Staff of up to 100 kg may step on the thin sheet that covers a machine's base, and this beam props the sheet from below. It runs between two cross-members whose facing sides are 740 mm apart. Taking the first of these sides as zero, it can rest on flat sills from 0 to 120 mm and from 620 to 740 mm; between them it hangs free. The sheet's underside is 80 mm above the sills. Through each cross-member come two M8 screws, 40 mm apart one above the other and centred in that height, which reach 22 mm past its face. Dry indoor use; ten pieces a year.

The height is set at 80 mm, and the screws come in pairs 40 mm apart. A 40 x 80 slotted 6063 profile stood on its narrow side matches both, so the part is a 740 mm sawn length with M8 threads 28 mm deep in its two cores at each end.

One person on the middle of the 500 mm free span gives 1,000 N × 500 / 4 = 125 Nm. Counting nothing but the two 15 mm square cores, 20 mm above and below the middle, the section modulus at the beam's outer edge is about 3.8 cm³ and the stress 33 MPa. The outer walls only lower that.

The end screws locate the beam; the sills carry the weight. The sheet just rests on top, so there are no cross holes to drill.

CAD program (CadQuery, mm):

```python
"""Wing joist. Lies on both sills, so that a person may stand on the sheet above.

z runs along the beam from the first cross-member's side, x is up, and x = 0 is 40 mm above the sills.
"""

import cadquery as cq

SIDES = (-1, 1)
TAP_DRILL = {3: 2.5, 4: 3.3, 5: 4.2, 6: 5, 8: 6.8}
CELL, WEB, CORE_BOSS, CORE_THREAD = 40, 2.5, 15, 28
SLOT_LIP, SLOT_DEPTH = 3, 12
SLOT = [(4.1, 0), (4.1, SLOT_LIP), (10, SLOT_LIP), (10, 8.6), (6.6, SLOT_DEPTH)]
SLOT_SHELL = [(12.5, 0), (12.5, 9.6), (7.6, 14.5)]
BASE_FRONT = -20
BASE_REAR = 800
STUB_YS = (BASE_FRONT + CELL / 2, BASE_REAR - CELL / 2)


def both_sides(half):
    """The half outline and its mirror image in x, closed."""
    return [*half, *((-x, y) for x, y in reversed(half)), half[0]]


def cells(count):
    return [CELL * (k - (count - 1) / 2) for k in range(count)]


def slotted_section(w, h, across, up, cores):
    slots = [cq.Location((x, side * h / 2, 0), (0, 0, 1), 90 + 90 * side) for x in across for side in SIDES]
    slots += [cq.Location((side * w / 2, y, 0), (0, 0, 1), 90 * side) for y in up for side in SIDES]
    centres = [(x, 0) for x in cores]
    return (
        cq.Sketch()
        .rect(w, h)
        .rect(w - 2 * WEB, h - 2 * WEB, mode="s")
        .push(centres)
        .rect(CORE_BOSS, CORE_BOSS)
        .reset()
        .push(slots)
        .polygon(both_sides(SLOT_SHELL))
        .polygon(both_sides(SLOT), mode="s")
        .reset()
        .push(centres)
        .circle(TAP_DRILL[8] / 2, mode="s")
        .reset()
        .clean()
    )


def strut_section(count):
    return slotted_section(count * CELL, CELL, cells(count), [0], cores=cells(count))


WING_JOIST_LENGTH = STUB_YS[1] - STUB_YS[0] - CELL
section = strut_section(2)
length = WING_JOIST_LENGTH

bar = cq.Workplane("XY").placeSketch(section).extrude(length)

# M8 in the cores at both ends, with their threads at the major diameter
threads = cq.Workplane("XY").pushPoints([(x, 0) for x in cells(2)]).circle(8 / 2).extrude(CORE_THREAD)

result = bar.cut(threads).cut(threads.translate((0, 0, length - CORE_THREAD)))
```
